- The radiating element of an 868 MHz radio, outside a metal case and under a plastic cap.
- Measure from the case's outer wall face, outward, along the cap's axis.
- The cap's bore is 6.6 mm at 5 mm out and narrows evenly to 6.0 mm at its closed end, 32.5 mm out.
- A grounded metal sleeve ends 5 mm out. Stay at least 3 mm clear of it.
- The feeder's core arrives on the axis about 9 mm out and is soldered on there.
- It is glued into the cap; no load but its own weight and handling.
- -40 to 65 °C, dry.
- 200,000 pieces a year.

A straight quarter wave at 868 MHz is 300,000 / 868 / 4 = 86 mm long, and the cap offers about 23 mm beyond the feed point. So the wire is coiled: nine turns at 2.4 mm pitch, 23 mm high with the lead-in.

Brass wire of 0.8 mm keeps its shape without a former and takes solder well once tinned. The mean diameter is 5.0 mm, so the outside is 5.8 mm. The last turn has about 0.22 mm to spare in the narrow end of the bore. Coiling varies the outside by about 0.1 mm either way and moulding the bore by about 0.05 mm, so 0.07 mm is left at worst. A mean diameter of 5.2 mm would leave only about 0.02 mm before either varies, and many coils would jam before they are home.

The first half turn is tight, 1.25 mm in radius, and begins on the axis. The feeder's core therefore meets the wire without being bent sideways. The coil's exact resonance under the cap and beside the case has to be measured on samples; pitch and turn count can be changed on the coiling machine.

The part in CadQuery (millimetres):

```python
"""Antenna helix. A shortened quarter wave for 868 MHz. Its first half turn starts on the axis, where the feeder's core is soldered on.
z points outward; z = 0, the middle of the wire at its start, lies 9.5 mm out from the case's wall face."""

import cadquery as cq

HELIX_D = 5
HELIX_WIRE = 0.8
HELIX_PITCH = 2.4
HELIX_TURNS = 9

tail = cq.Wire.makeHelix(
    HELIX_PITCH / 2, HELIX_PITCH / 4, HELIX_D / 4, center=cq.Vector(-HELIX_D / 4, 0, 0)
)
turn = cq.Wire.makeHelix(
    HELIX_PITCH, HELIX_PITCH, HELIX_D / 2, center=cq.Vector(0, 0, HELIX_PITCH / 4)
)
edges = tail.Edges()
for k in range(HELIX_TURNS):
    edges += turn.moved(cq.Location((0, 0, k * HELIX_PITCH), (0, 0, 1), 180)).Edges()
wire = cq.Wire.assembleEdges(edges)

helix = (
    cq.Workplane(cq.Plane(origin=(0, 0, 0), xDir=(1, 0, 0), normal=tail.tangentAt(0)))
    .circle(HELIX_WIRE / 2)
    .sweep(wire, isFrenet=True)
)

result = helix
```
